A 5 kg wire feeder stands upright on a robot's elbow and needs a support. Datum: z from the elbow's flat roof, x from the feeder's back (negative behind it), y rearward from the elbow axis.

- Roof: M6 threads at x −34 and −17, y −108 and −6.
- Feeder: M6 at (y, z) = (31.2, 33.4) and (33.4, 59.3).
- A gas valve shares the support, screwed through it into the feeder at (−124.2, 47.0) and (−122.0, 72.9).
- The feed motor leaves the feeder's back at (−45.8, 48.8), 48 mm thick for 12 mm, then 76 mm thick.
- Two 18 mm washers at (−13.9, 69.5) and (−73.6, 74.7) carry welding voltage. Stay 8 mm away.
- Gravity and motion together make about 100 N, 70 mm above the roof, in any direction.

Make 2,000 a year.

Two faces at a right angle call for one sheet with one bend. I take 4 mm S235, laser-cut, with an inside radius of 5 mm.

The worst load is across the sheet: 100 N × 70 mm = 7 N m. The bend is 150 mm long, so its section modulus is 150 × 4² / 6 = 400 mm³ and the stress 17.5 MPa.

A wide notch splits the upright leg into two arms. Its floor at z 22 passes 2.8 mm under the motor's neck, and its sides lean outward, which keeps them about 10 mm or more from the live washers. The rear arm reaches out past the foot to the feeder's rear screws; it starts 17 mm up, clear of the bend.

All holes are 7 mm for M6, which leaves room to align the feeder. Tumbling and powder coating finish it.

The model, in FreeCAD:

```python
"""Feeder bracket."""

import math
import FreeCAD as App
import Part
from FreeCAD import Vector

FEEDER_AT, FEEDER_TILT = Vector(20, -42, 280), -5


def box(u0, u1, v0, v1):
    return [(u0, v0), (u1, v0), (u1, v1), (u0, v1)]


FEEDER_IN_ELBOW = App.Placement(FEEDER_AT, App.Rotation(Vector(1, 0, 0), FEEDER_TILT))


def outline(corners):
    """A face through corners (u, v) or (u, v, radius)."""
    points = [Vector(c[0], c[1], 0) for c in corners]
    arcs, ends = [], []
    for i, corner in enumerate(corners):
        p = points[i]
        if len(corner) == 2:
            arcs.append(None)
            ends.append((p, p))
            continue
        radius = corner[2]
        back = (points[i - 1] - p).normalize()
        ahead = (points[(i + 1) % len(points)] - p).normalize()
        half = back.getAngle(ahead) / 2
        start = p + back * (radius / math.tan(half))
        end = p + ahead * (radius / math.tan(half))
        middle = p + (back + ahead).normalize() * (radius / math.sin(half) - radius)
        arcs.append(Part.Arc(start, middle, end).toShape())
        ends.append((start, end))
    edges = []
    for i, arc in enumerate(arcs):
        if arc:
            edges.append(arc)
        edges.append(Part.LineSegment(ends[i][1], ends[(i + 1) % len(ends)][0]).toShape())
    return Part.Face(Part.Wire(edges))


def plate(corners, thickness, holes):
    """A flat piece: holes are (u, v, diameter)."""
    flat = outline(corners).extrude(Vector(0, 0, thickness))
    return flat.cut([Part.makeCylinder(d / 2, thickness + 2, Vector(u, v, -1)) for u, v, d in holes])


ELBOW_TOP = 188
FEEDER_THREADS = box(-44, -27, -108, -6)


def angle(foot, leg, thickness, radius, span):
    """Sheet bent up square along y. The foot lies on z = 0 toward -x; the leg, drawn as (y, z), has its outer face on x = 0."""
    outer = radius + thickness
    upright = App.Placement(Vector(-thickness, 0, 0), App.Rotation(Vector(1, 1, 1), 120))
    leg = leg.transformed(upright.toMatrix())

    centre = Vector(-outer, span[0], outer)
    down, out = Vector(0, 0, -1), Vector(1, 0, 0)
    middle = (down + out).normalize()
    bend = Part.Face(Part.Wire([
        Part.Arc(centre + down * outer, centre + middle * outer, centre + out * outer).toShape(),
        Part.LineSegment(centre + out * outer, centre + out * radius).toShape(),
        Part.Arc(centre + out * radius, centre + middle * radius, centre + down * radius).toShape(),
        Part.LineSegment(centre + down * radius, centre + down * outer).toShape(),
    ])).extrude(Vector(0, span[1] - span[0], 0))
    return foot.multiFuse([leg, bend]).removeSplitter()


FRAME_BACK = -30
ROLL_D, ROLL_Y = 40, 30
MODULE, FEED_TEETH, DRIVE_TEETH = 1, 44, 32
DRIVE_Z = -ROLL_D / 2 - math.sqrt((MODULE * (FEED_TEETH + DRIVE_TEETH) / 2) ** 2 - ROLL_Y ** 2)
FRAME_THREADS = [(78, -52), (78, -26)]
VALVE_THREADS = [(-78, -52), (-78, -26)]


def in_bracket(y, z):
    """A point of the feeder, on the upright leg of its bracket."""
    p = FEEDER_IN_ELBOW.multVec(Vector(0, y, z))
    return p.y, p.z - BRACKET_AT.z


BRACKET_AT = Vector(FEEDER_AT.x + FRAME_BACK, 0, ELBOW_TOP)
MOTOR_Y = in_bracket(0, DRIVE_Z)[0]

foot = plate([(-46, -140, 5), (-9, -140), (-9, 10), (-46, 10, 5)], 4,
             [(x - BRACKET_AT.x, y, 7) for x, y in FEEDER_THREADS])
leg = plate([(-140, 9), (10, 9), (10, 17), (46, 19, 5), (46, 73, 5), (MOTOR_Y + 62, 75, 4), (MOTOR_Y + 17, 22, 20),
             (MOTOR_Y - 19, 22, 20), (MOTOR_Y - 60, 85, 4), (-140, 87, 5)], 4,
            [(*in_bracket(y, z), 7) for y, z in FRAME_THREADS + VALVE_THREADS])

result = angle(foot, leg, 4, 5, (-140, 10))
Part.show(result)
```
